A drone carries its parcel box on two sliding bolts, one at each end, worked by a servo. y is measured from the servo's axis, z up from the ground.

- Box wall: 0.6 mm sheet, outer face y 110, with a slot 55 mm wide from z 220 to 232. The box hangs by the slot's upper edge. Its folded rim reaches in to y 107.6.
- The bolt slides in a printed housing from y 72 to 106.8, which will be made to fit it.
- A link drives it by a shoulder screw with an M3 thread, at y 62 when locked and y 48.5 when open.
- Open, it must clear the rim.
- A box that is held up to 2 mm low must still be picked up.
- Load: 18 N on each bolt, at 2 g.
- Dust and rain; several hundred strokes a month.
- 100 a year.

With 18 N only 3 mm outside the housing, strength isn't the question; guidance, wear and picking up the box are. A flat plate, laser-cut from 3 mm 6061, gives width for guidance and just enough depth for the M3 thread. Hard anodising resists the rubbing.

It is 52 mm wide, 1.5 mm clear of the slot on each side. Locked, its tip is at y 119, 9 mm through the wall. The stroke of 13.5 mm brings it back to 105.5, 2 mm behind the rim.

Over the last 7 mm a ramp is milled on top, from 3 mm down to 0.8 mm, so the bolt gets under an edge 2.2 mm low and lifts it. The ramp ends at y 112, so once locked the wall rests on the flat and can't push the bolt back. The tip also narrows to find the slot sideways. A window in the middle leaves 7 mm bars at the sides.

The part in CadQuery (millimetres):

```python
"""Release bolt, drawn locked: y from the servo's axis, z from its own underside, which lies 229 above the ground."""

import cadquery as cq

BOX = (200, 220, 184)  # along x, y and z
BOX_T = 0.6
HEM_T = 4 * BOX_T
CRANK_R = 12
LINK_L = 50
BOLT_W, BOLT_T, BOLT_TIP, BOLT_TAPER = 52, 3, 119, 7  # 9 through the walls when locked, clear of the hems when open
BOLT_NOSE = 0.8  # thickness at the tip: a ramp over the taper's length lifts a box that is held low
BOX_PLAY = 0.8  # between the box's folded rim and the end of the housing
GUIDE_Y = BOX[1] / 2 - HEM_T - BOX_PLAY

pin = CRANK_R + LINK_L
half = [(6, pin - 6), (6, pin + 2), (BOLT_W / 2, pin + 6), (BOLT_W / 2, BOLT_TIP - BOLT_TAPER), (BOLT_W / 2 - BOLT_TAPER + 2, BOLT_TIP)]
bolt = (
    cq.Workplane("XY")
    .polyline(half + [(-x, y) for x, y in half[::-1]])
    .close()
    .extrude(BOLT_T)
)
bolt = bolt.edges("|Z").filter(lambda e: e.Center().y > pin + 4).fillet(3)
bolt = bolt.edges("|Z").filter(lambda e: pin < e.Center().y < pin + 4).fillet(2)
bolt = bolt.edges("|Z").edges("<Y").fillet(5)

window = (
    cq.Workplane("XY", origin=(0, (pin + GUIDE_Y) / 2 + 4, 0))
    .rect(BOLT_W - 14, GUIDE_Y - pin - 18)
    .extrude(BOLT_T)
    .edges("|Z")
    .fillet(5)
)
pin_hole = cq.Workplane("XY").center(0, pin).circle(3 / 2).extrude(BOLT_T)

# The ramp's line, carried on past the top and the tip by one taper length
rise = BOLT_T - BOLT_NOSE
ramp = (
    cq.Workplane("YZ")
    .polyline([
        (BOLT_TIP - 2 * BOLT_TAPER, BOLT_T + rise),
        (BOLT_TIP + BOLT_TAPER, BOLT_NOSE - rise),
        (BOLT_TIP + BOLT_TAPER, BOLT_T + rise),
    ])
    .close()
    .extrude(BOLT_W, both=True)
)

result = bolt.cut(window).cut(pin_hole).cut(ramp)
```
